The right eye of a friendly robot is a lit lens set deep in the face. This piece frames it. Positions are from the head's centre, and "right" is the robot's own.

- The face is a shell of 134 mm outer radius, 2.4 mm thick. Its opening is an oval, 51.6 mm wide and 64.6 high, centred 50 mm to the right and 21 up.
- The lens is a flat oval of opal acrylic, 36 x 43 mm and 3 thick. It is centred 46 mm to the right and 11 up, with its front face 98 mm ahead of the centre.
- The lens goes in from behind. Visitors should see 32 x 39 mm of it and no edge.
- A lamp board stands 82.5 mm ahead of the centre; stay clear of it.
- The piece must not push out through the face.
- 24 a year, painted in a colour of its own.

Rim and lens are ovals of different size, and the lens sits 4 mm nearer the nose and 10 mm lower. The surface between them is therefore a skewed funnel, which nylon powder printing makes without a tool or supports. As a separate piece it can be painted before it goes into the face.

The funnel narrows from the rim, where its edge is 1.2 mm thick, to 32 x 39 mm. It ends in a straight throat 1.5 mm long. The lens lies against the back of that lip, which covers 2 mm of it all round and hides its edge. The recess behind has 0.3 mm of play and is 4 mm deep for the 3 mm lens.

Outside, the 51 x 64 mm body fills the opening with 0.3 mm all round and follows the head's curve. A flange 2.5 mm wider bears on the inside of the shell: it takes the glue and keeps the socket from coming out forward. The back ends 94 mm ahead of the centre, well clear of the lamps.

The model, in CadQuery:

```python
"""Right eye socket."""

import math
import cadquery as cq

WALL = 2.4  # printed covers
SEAM = 0.3  # gap between covers
HEAD_R = 134
EYE_AT, EYE_SIZE = (50, 21), (25.5, 32)  # the socket's rim
IRIS_AT = (46, 11)
IRIS_SIZE = (16, 19.5)
LENS_Y = -98
LENS_T = 3
LENS_LAP = 2
LENS_LIP = 1.5  # the straight throat of the funnel, which the lens lies against


def front(y):
    """A workplane with x to the robot's left and z up, which looks forward."""
    return cq.Workplane("XZ", origin=(0, y, 0))


def oval(y, size, at=(0, 0), more=0):
    return front(y).center(*at).ellipse(size[0] + more, size[1] + more)


def ring(points):
    edge = cq.Edge.makeSpline([cq.Vector(*p) for p in points], periodic=True, parameters=list(range(len(points) + 1)))
    return cq.Wire.assembleEdges([edge])


def ball(r):
    """A sphere with its seam at the back."""
    return cq.Workplane("XY").sphere(r).rotate((0, 0, 0), (0, 0, 1), 90)


def make_left_eye_socket():
    base = LENS_Y + LENS_T + 1
    turns = [math.radians(22.5 * k - 90) for k in range(16)]
    rim = [(EYE_AT[0] + (EYE_SIZE[0] - 1.2) * math.cos(t), EYE_AT[1] + (EYE_SIZE[1] - 1.2) * math.sin(t)) for t in turns]
    funnel = [*(ring([(IRIS_AT[0] + IRIS_SIZE[0] * math.cos(t), y, IRIS_AT[1] + IRIS_SIZE[1] * math.sin(t)) for t in turns]) for y in (base, LENS_Y - LENS_LIP)),
              ring([(x, -math.sqrt((HEAD_R - 1) ** 2 - x * x - z * z), z) for x, z in rim]), ring([(x, -HEAD_R - 5, z) for x, z in rim])]
    flange = oval(base, EYE_SIZE, EYE_AT, 2.5).extrude(50).intersect(ball(HEAD_R - WALL))
    return (
        oval(base, EYE_SIZE, EYE_AT)
        .extrude(50)
        .intersect(ball(HEAD_R))
        .union(flange)
        .cut(cq.Workplane(obj=cq.Solid.makeLoft(funnel, True)))
        .cut(oval(base, IRIS_SIZE, IRIS_AT, LENS_LAP + SEAM).extrude(LENS_T + 1))
    )


result = make_left_eye_socket().mirror("YZ")
```
